Slotted aluminium members form the frame of a pallet conveyor curve, and meet at right angles in three places that need a corner connector.

- Each connector lies in the inside corner between two members. Both have a 10 mm T-slot at the same level, with at least 20 mm of flat face above and below the slot's centre line.
- Fastened to each slot by one M8 button-head screw, 14 mm over the head, and a slot nut 20 mm long.
- Room: 49 mm along each member from the corner.
- Load: 240 N, pulling one member straight off the other.
- The screws must be reached with a hexagon key after the members are in place.
- 1,800 a year; dry, indoors.

Stock angle already has the shape, so I saw 40 mm lengths of 40 by 40 by 4 mm in 6061-T6 and drill one 9 mm hole in each leg. No tool is needed beyond a drilling jig.

The holes are 24 mm from the outer corner. There the two screw heads clear each other by more than 8 mm, and a key reaches both. Each hole also keeps 16 mm to the leg's end, enough for the 14 mm head. The 40 mm width lies within the members' flat faces.

Pulled apart, a leg bends from its screw to the inside corner, a lever of 20 mm: 240 × 20 / (40 × 4²/6) = 45 MPa. 6061-T6 takes that with a wide margin.

CAD program (build123d, mm):

```python
"""Frame angle."""

from build123d import *

CLEAR = {3: 3.4, 4: 4.5, 5: 5.5, 6: 6.6, 8: 9}  # clearance holes, ISO 273 medium
ANGLE_LEG, ANGLE_W, ANGLE_HOLE = 40, 40, 24
BRACKET_T = 4

with BuildPart() as angle:
    with BuildSketch():
        Rectangle(ANGLE_LEG, BRACKET_T, align=Align.MIN)
        Rectangle(BRACKET_T, ANGLE_LEG, align=Align.MIN)
    extrude(amount=ANGLE_W / 2, both=True)
    with Locations(Location((ANGLE_HOLE, 0, 0), (90, 0, 0)), Location((0, ANGLE_HOLE, 0), (0, 90, 0))):
        Hole(CLEAR[8] / 2)

result = angle.part
```
